A drive keeps its settings on a tiny plug-in circuit board, which the user moves to a replacement drive with bare fingers. Design the body that holds this board. Heights count from the drive's control board.

- Memory board: 5.7 x 14.3 x 0.8 mm. Its connector faces the control board, and its rear face must lie at 3.5 mm when plugged in.
- Opening: 9.2 x 17.8 mm, in a floor whose front face is at 5.3 mm. A keypad may lie on that floor, so the body may not stand higher.
- Key: a lug 2.4 mm wide reaches 1.5 mm into the opening from the middle of one short side, at heights of 2.8 to 3.8. Turned round, the module must not plug in.
- Pulling it out takes 5 N.
- 20,000 a year.

The body is an open tray in PC-ABS, 8 x 16.6 mm and 5 mm high, with 1 mm walls. It leaves 0.6 mm round it in the opening and ends flush with the floor at 5.3.

The memory board snaps in from behind. Two barbs, each 3 mm long, stand 0.5 mm out from the long walls and catch its edges by about 0.35. They pass on the 5 N of pull, so there is no screw or glue. The tray's bottom is only 0.9 mm thick, which puts the board's seat at 4.4 mm and leaves 0.9 mm between it and the barbs. A bottom of 1 mm would leave exactly 0.8, and a board of that thickness may come 10% thicker: at 0.88 mm it would be 0.08 too thick to snap in freely. Pressed home, the tray sinks by 0.1 mm on a 0.8 mm board and by 0.18 on one of 0.72, so the lug's notch ends at 4.0 and still clears the lug by 0.02. The barbs stay at 3.5: if they were lowered instead, a 0.88 mm board would lift the tray's front to 5.38 mm, into the keypad's room.

At the front both long sides are notched over 12 mm, down to a 5 mm waist that two fingernails can pinch. The mould also reaches the barbs' catch faces through these notches, so it needs no slides.

A 3 mm wide notch in one end wall passes the lug. Turned round, the other end wall lands on the lug and the module stays 3.5 mm proud.

The model, in FreeCAD:

```python
"""Memory case. The plug-in store of the drive's settings; its board snaps in under two barbs."""

import math
import FreeCAD as App
import Part
from FreeCAD import Vector

PLAY, SNUG = 0.3, 0.1                       # between mouldings; under a catch
BARB_LAND = 0.5
DRAFT, RIB_DRAFT = 1, 0.5
SMALL_R = 0.5
EDGE_BREAK = 0.3
DECK_Y = (-79.5, -83)
MODULE_HIGH = 17
POWER_Y = (DECK_Y[0] - MODULE_HIGH, DECK_Y[0] - MODULE_HIGH - 2)
THIN_BOARD = 1.6
LONG_SPACER = 35
SHORT_SPACER = 7
INTERFACE_Y = (POWER_Y[1] - LONG_SPACER, POWER_Y[1] - LONG_SPACER - THIN_BOARD)
UNIT_BACK = INTERFACE_Y[1] - SHORT_SPACER
UNIT_WALL = 1.5
POD_FLOOR = -153
UNIT_SLEEVE = (6, 3)
SHIELD_THICK = 1
BASE_Y = (UNIT_BACK - SHIELD_THICK, UNIT_BACK - SHIELD_THICK - UNIT_WALL)
CONTROL_Y = (BASE_Y[0] - UNIT_SLEEVE[1], BASE_Y[0] - UNIT_SLEEVE[1] - THIN_BOARD)
MEMORY_SIZE = (8, 16.6)
MEMORY_WALL = 1
MEMORY_GRIP = (5, 12)
MEMORY_KEY = (2.4, 1.5, 1)                                                     # width, reach and thickness of the lug that keys it
MEMORY_Z = (PLAY, CONTROL_Y[1] - POD_FLOOR)                                    # over the control board
MEMORY_BOARD, MEMORY_SEAT = (5.7, 14.3, 0.8), MEMORY_Z[1] - MEMORY_WALL + SNUG   # the bottom is thinned for a board that comes 10% thicker
MEMORY_GAP = MEMORY_SEAT - SNUG - MEMORY_BOARD[2]


def about(middle, size):
    return middle - size / 2, middle + size / 2


def patch(u, v, z, r=0):
    """A rectangle over two spans, with a corner radius."""
    if not r:
        corners = [Vector(u[0], v[0], z), Vector(u[1], v[0], z), Vector(u[1], v[1], z), Vector(u[0], v[1], z)]
        return Part.makePolygon(corners + corners[:1])
    centres = [(u[1] - r, v[1] - r), (u[0] + r, v[1] - r), (u[0] + r, v[0] + r), (u[1] - r, v[0] + r)]
    arcs = [Part.ArcOfCircle(Part.Circle(Vector(x, y, z), Vector(0, 0, 1), r), k * math.pi / 2, (k + 1) * math.pi / 2)
            for k, (x, y) in enumerate(centres)]
    edges = []
    for arc, following in zip(arcs, arcs[1:] + arcs[:1]):
        edges += [arc.toShape(), Part.LineSegment(arc.EndPoint, following.StartPoint).toShape()]
    return Part.Wire(edges)


def barb(u, v, y):
    """A barb over the span y: u runs from its back to its crest, v from its catch face to the end of its lead-in."""
    land = v[0] + math.copysign(BARB_LAND, v[1] - v[0])
    corners = [Vector(a, y[0], b) for a, b in ((u[0], v[0]), (u[1], v[0]), (u[1], land), (u[0], v[1]))]
    return Part.Face(Part.makePolygon(corners + corners[:1])).extrude(Vector(0, y[1] - y[0], 0))


def drafted(u, v, z, angle, r=0):
    """A patch raised or lowered from z[0] to z[1]. A positive draft angle narrows it on the way."""
    inset = abs(z[1] - z[0]) * math.tan(math.radians(angle))
    end = patch((u[0] + inset, u[1] - inset), (v[0] + inset, v[1] - inset), z[1], r - inset if r else 0)
    return Part.makeLoft([patch(u, v, z[0], r), end], True, True)


def memory_grips():
    """Notches for the fingernails; the mould reaches the barbs through them."""
    outline = patch((MEMORY_GRIP[0] / 2, MEMORY_SIZE[0]), about(0, MEMORY_GRIP[1]), MEMORY_GAP, EDGE_BREAK)
    grip = Part.Face(outline).extrude(Vector(0, 0, MEMORY_Z[1] - MEMORY_GAP))
    return [grip, grip.mirror(Vector(0, 0, 0), Vector(1, 0, 0))]


def memory_notch():
    """It passes the control cover's key; turned round, the module stays 3.5 proud"""
    return drafted(about(0, MEMORY_KEY[0] + 2 * PLAY), (-MEMORY_SIZE[1], 0),
                   (MEMORY_Z[1] - UNIT_WALL + 2 * SNUG, 0), -DRAFT)


inside, (waist, long) = [size - 2 * MEMORY_WALL for size in MEMORY_SIZE], MEMORY_GRIP
case = drafted(about(0, MEMORY_SIZE[0]), about(0, MEMORY_SIZE[1]), MEMORY_Z, RIB_DRAFT, SMALL_R)
case = case.cut(drafted(about(0, inside[0]), about(0, inside[1]), (0, MEMORY_SEAT), RIB_DRAFT, SMALL_R))
for cutter in memory_grips() + [memory_notch()]:
    case = case.cut(cutter)
catch = barb((inside[0] / 2, waist / 2), (MEMORY_GAP, MEMORY_WALL), about(0, long / 4))
case = case.multiFuse([catch, catch.mirror(Vector(0, 0, 0), Vector(1, 0, 0))]).removeSplitter()

result = case
Part.show(result)
```
